The fixed half of a spraying drone's folding-arm hinge.
- Datum: the fold pin's centre. x runs outward along the open arm, z along the pin.
- Fold pin 10 mm. A 6 mm pin for the latch lever, parallel to it at x = 25, y = -57.
- The arm's tongue is 35.9 mm high and turns on the fold pin through 127°. Its flat end stops at x = -10.5 when open.
- The chassis seat is at x = -32, centred on y = -26. It has four M6 threads at y ± 10.5 and z ± 12.7, and two 4 mm dowels at z = ± 19 that stand out 5 mm.
- Cables pass along x at y = -26, in a rubber sleeve of 17.6 mm outside diameter.
- Load: 365 N of thrust 635 mm out, at 20.5° to the pin; up to about 3.3 kN at the lever pin as the latch snaps shut.
- Outdoors, dust and chemicals. 800 a year.

Thrust far out on the arm makes 365 x 0.667 = 243 N m at the chassis seat, so this is the most heavily loaded joint. I mill it from 7075-T6. A forging would still need every bore and face machined, and 800 a year don't repay its die.

Two cheeks, 5.9 mm thick and 36.2 mm apart, take the tongue with 0.3 mm of play and carry the bending over its sides. Both pin holes are bored in one set-up, so they stay parallel. The web behind is the arm's open stop.

The neck widens to 35 x 40 mm to fit four screws round the 17 mm cable bore. Its contact face is about 1,180 mm². At 12.5 kN a screw it is pressed with 42 MPa, while full thrust unloads its edge by about 30 MPa, so the joint stays shut. Each screw then bears 12,500 / 20.1 = 622 MPa, too much for class 8.8; class 12.9 leaves room for scatter in tightening.

One dowel sits in a round hole and the other in a slot 0.6 mm longer, which sets only the roll and forgives the spacing.

The model, in OpenSCAD:

```openscad
// Hinge bracket.

$fn = 96;
eps = 0.01;

CLEAR = 6.6;  // M6
COUNTERBORE = 10.5;
SMALL_LEAD_IN = 0.4;  // chamfer of the pin holes
NECK_X = -32;
NECK_Y = -26;
NECK_W = 22;
BRACKET_H = 48;
JAW_H = 36.2;
BUTT_X = -10.5;
WEB_Y = -8;
NECK_BOSS = [35, 40];  // the neck is widened for four screws
NECK_SCREWS = [10.5, 12.7];
NECK_SCREW_SEAT = -17;
DOWEL_D = 4;
DOWEL_Z = 19;
DOWEL_DEPTH = 6;
DOWEL_SLOT = 0.6;  // the bracket's second hole is so much longer along the line of the dowels, and only sets its roll
CABLE_BORE = 17;
FOLD_PIN_D = 10;
LEVER_PIN_D = 6;
LEVER_PIVOT = [25, -57];

BRACKET_PINS = [[[0, 0], FOLD_PIN_D], [LEVER_PIVOT, LEVER_PIN_D]];
BRACKET_SCREWS = [for (sy = [1, -1], sz = [1, -1]) [NECK_Y + sy * NECK_SCREWS[0], sz * NECK_SCREWS[1]]];

// The point at height v on the line through a and b.
function on_line(a, b, v) = [a[0] + (b[0] - a[0]) * (v - a[1]) / (b[1] - a[1]), v];

function xy(p) = [p[0], p[1]];
function unit(v) = v / norm(v);

// The points of the arc that rounds corner p, between its neighbours.
function arc(before, p, after, r) =
    let (
        u = unit(p - before),
        v = unit(after - p),
        turn = atan2(cross(u, v), u * v),
        side = sign(turn),
        start = p - u * r * tan(abs(turn) / 2),
        centre = start + side * r * [-u[1], u[0]],
        from = atan2(start[1] - centre[1], start[0] - centre[0]),
        steps = max(2, ceil($fn * abs(turn) / 360))
    )
    [for (i = [0:steps]) centre + r * [cos(from + turn * i / steps), sin(from + turn * i / steps)]];

// A face from corners [u, v] or [u, v, radius].
module outline(corners) {
    n = len(corners);
    polygon([
        for (i = [0:n - 1])
            let (p = corners[i])
            each len(p) == 2
                ? [p]
                : arc(xy(corners[(i + n - 1) % n]), xy(p), xy(corners[(i + 1) % n]), p[2])
    ]);
}

module block(x0, x1, y0, y1, z0, z1) {
    translate([x0, y0, z0]) cube([x1 - x0, y1 - y0, z1 - z0]);
}

// A cylinder along x from a point.
module rod(at, d, length) {
    translate(at) rotate([0, 90, 0]) cylinder(d = d, h = length);
}

// The lead-in of a hole, going up from z = 0.
module mouth(d, size) {
    translate([0, 0, -eps])
        cylinder(r1 = d / 2 + size + eps, r2 = d / 2, h = size + eps);
}

// The cheeks' outline on a neck of this width.
function bracket_plan(neck) =
    let (
        y0 = NECK_Y - neck / 2,
        y1 = NECK_Y + neck / 2,
        nose = [23.5, -64.7],
        heel = [-17.5, -2]
    )
    [
        [NECK_X, y0],
        [each on_line([-20, -37], nose, y0), 5.5],
        [each nose, 5],
        [32, -64, 4],
        [36, -57, 5],
        [36, 0, 3],
        [24, 4.5, 10],
        [-2, 10.5, 9.5],
        [each heel, 5],
        [each on_line([-20.5, -15], heel, y1), 5.5],
        [NECK_X, y1]
    ];

module bracket() {
    difference() {
        for (size = [[NECK_W, BRACKET_H], NECK_BOSS])
            linear_extrude(height = size[1], center = true)
                outline(bracket_plan(size[0]));

        block(BUTT_X, 60, -80, 20, -JAW_H / 2, JAW_H / 2);
        block(-30, 60, WEB_Y, 20, -JAW_H / 2, JAW_H / 2);

        for (pin = BRACKET_PINS)
            translate(pin[0]) {
                cylinder(d = pin[1], h = 2 * BRACKET_H, center = true);
                for (s = [0, 1])
                    mirror([0, 0, s])
                        translate([0, 0, -BRACKET_H / 2])
                            mouth(pin[1], SMALL_LEAD_IN);
            }

        rod([NECK_X - eps, NECK_Y, 0], CABLE_BORE, 40 + eps);
        rod([NECK_X - eps, NECK_Y, DOWEL_Z], DOWEL_D, DOWEL_DEPTH + eps);
        hull()
            for (s = [1, -1])
                rod([NECK_X - eps, NECK_Y, -DOWEL_Z + s * DOWEL_SLOT / 2], DOWEL_D, DOWEL_DEPTH + eps);

        for (screw = BRACKET_SCREWS) {
            rod([NECK_X - eps, screw[0], screw[1]], CLEAR, 30 + eps);
            rod([NECK_SCREW_SEAT, screw[0], screw[1]], COUNTERBORE, 10);
        }
    }
}

bracket();
```
